We need a seal under the flange of a cartridge guide, on the sloping outer wall of an outdoor camera. Datum: the flange's centre. The flange is 100 x 48 mm with 6 mm corners. In the machined wall below it is a round-ended well, 75 x 27 mm. Four pads on the flange, 6.5 mm across at (±42, ±17), rest on the wall and hold the gap at 1.3 mm; M3 screws run through them. The flange also has an open M3 hole at (0, 18), which must not let water into the well.

Dust and hose spray, -10 to 60 °C, 100 a year.

Four small M3 screws shouldn't have to crush a hard gasket. Closed-cell silicone sponge follows the wall at low force. I take it 2 mm thick: in the 1.3 mm gap it is squeezed by 35%, and the pads set that, not the fitter's wrist.

The outline is the flange's own, and the opening is the well's, so the seal is as wide as the place allows: 10.5 mm along the sides and 12.5 mm at the ends. The sides run unbroken under the open hole at (0, 18) and shut it.

Holes of 7.2 mm clear the pads, so no sponge gets trapped under them. At least 3.4 mm of sponge is left outside each. A laser cuts the piece from sheet without a die.

The part in build123d (millimetres):

```python
"""Bay gasket."""

from build123d import *

PAD_HOLE = 7.2
GASKET_T = 2
BAY_FLANGE = (100, 48)
BAY_FLANGE_R = 6
BAY_SCREWS = [(x, y) for x in (-42, 42) for y in (-17, 17)]
BAY_BORE = (68, 20)
BAY_WALL = 3
BAY_PLAY = 0.5
WELL = BAY_BORE[0] + 2 * (BAY_WALL + BAY_PLAY), BAY_BORE[1] + 2 * (BAY_WALL + BAY_PLAY)
DOWN = (Align.CENTER, Align.CENTER, Align.MAX)


def drilled(face, points, d, depth):
    with Locations(*[face * Pos(*p) for p in points]):
        Cylinder(d / 2, depth, align=DOWN, mode=Mode.SUBTRACT)


def rounded(size, radius, face=Pos()):
    with BuildSketch(face) as shape:
        RectangleRounded(*size, radius)
    return shape.sketch


def oval(size, face=Pos()):
    with BuildSketch(face) as shape:
        SlotOverall(*size)
    return shape.sketch


with BuildPart() as gasket:
    extrude(rounded(BAY_FLANGE, BAY_FLANGE_R), GASKET_T)
    extrude(oval(WELL), GASKET_T, mode=Mode.SUBTRACT)
    drilled(Pos(Z=GASKET_T), BAY_SCREWS, PAD_HOLE, GASKET_T)

result = gasket.part
```
